Above the filter door of our oil mist collector, the cabinet's front needs a closing panel. Measure heights from the cabinet's foot and widths from its centreline.

The door opening ends at 718 mm and the cabinet at 1,194. The side walls turn in and leave a gap 432 wide, which the panel fills flush. A cap laps over the top 22 mm, and its inner corner needs the last 2.4 mm free.

Two full-width decks touch the panel from behind with upturned rims, at 716 to 736 and 785 to 805. Between them there is up to 1,800 Pa of suction, so that stretch must be airtight.

The door weighs about 4 kg and hangs on two 6 mm pins at 749, 324 apart. Its sponge seal needs a flat, unbroken face from 730 to 739. The shop is oily. Quantity: 300 a year.

This panel fills a gap, carries the door and must not leak beside the decks. I cut it by laser from 1.2 mm galvanised DX51D, bend it, and powder coat it with the welded cabinet.

It runs from 718 to 1,191.6 mm, which leaves the cap's corner its 2.4 mm. Up to 820 mm the edges are plain and butt against the side walls. Lips there would run into the decks and their rims. Above 820, 15 mm clear of the upper rim, no deck backs the sheet, so both edges fold in 15 mm to stiffen it. A slot 1.2 mm high at the foot of each lip lets it fold without tearing the plain edge below.

The pins are M6 weld bolts in 6.2 mm holes. The holes' lower edges are at 749 − 3.1 = 745.9 mm, about 7 mm above the seal's face. There is suction behind them, so the bolts' 14 mm heads cover them.

The model, in FreeCAD:

```python
"""Upper front. Welded flush up to 820 mm, just above the upper deck; from there on, folded lips leave two seams.

It lies on its outer face: x runs up from the cabinet's foot, y across from the centreline, z into the cabinet.
"""

import math

import FreeCAD as App
import Part
from FreeCAD import Vector

T = 1.2
HEIGHT = 1194
SHELL_H = HEIGHT - 2 * T
OPENING_W = 432
LINTEL_Z = 718
SEAM_Z, SEAM_LIP = 820, 15
PIN_Z = 749
PIN_PITCH = 324
PIN_D = 6


def flange(edge, toward, length, height, t):
    """A flange that starts at the middle of a sheet's edge."""
    y = -length / 2
    c = math.sqrt(0.5)
    outer = Part.Arc(Vector(0, y, 0), Vector(2 * t * c, y, 2 * t * (1 - c)), Vector(2 * t, y, 2 * t))
    leg = Part.makePolygon([
        Vector(2 * t, y, 2 * t),
        Vector(2 * t, y, height),
        Vector(t, y, height),
        Vector(t, y, 2 * t),
    ])
    inner = Part.Arc(Vector(t, y, 2 * t), Vector(t * c, y, t * (2 - c)), Vector(0, y, t))
    root = Part.makePolygon([Vector(0, y, t), Vector(0, y, 0)])
    profile = Part.Wire([outer.toShape(), leg, inner.toShape(), root])
    p = Part.Face(profile).extrude(Vector(0, length, 0))
    p.Placement = App.Placement(Vector(*edge), App.Rotation(Vector(0, 0, 1), toward))
    return p


edge = OPENING_W / 2 - 2 * T

# bend reliefs
relief_x = SEAM_Z - T
relief_y = OPENING_W / 2 - 3 * T
relief = Part.Arc(
    Vector(relief_x, relief_y, 0),
    Vector(SEAM_Z - T / 2, relief_y - T / 2, 0),
    Vector(SEAM_Z, relief_y, 0),
)

# one half of the sheet, up to the middle of the opening
outline = Part.makePolygon([
    Vector(SEAM_Z, relief_y, 0),
    Vector(SEAM_Z, edge, 0),
    Vector(SHELL_H, edge, 0),
    Vector(SHELL_H, 0, 0),
    Vector(LINTEL_Z, 0, 0),
    Vector(LINTEL_Z, OPENING_W / 2, 0),
    Vector(relief_x, OPENING_W / 2, 0),
    Vector(relief_x, relief_y, 0),
])
half = Part.Face(Part.Wire([relief.toShape(), outline])).extrude(Vector(0, 0, T))
half = half.cut(Part.makeCylinder(PIN_D / 2 + 0.1, 3 * T, Vector(PIN_Z, PIN_PITCH / 2, -T)))  # M6 weld bolts
half = half.fuse(flange(((SEAM_Z + SHELL_H) / 2, edge, 0), 90, SHELL_H - SEAM_Z, SEAM_LIP, T))

result = half.fuse(half.mirror(Vector(0, 0, 0), Vector(0, 1, 0))).removeSplitter()
Part.show(result)
```
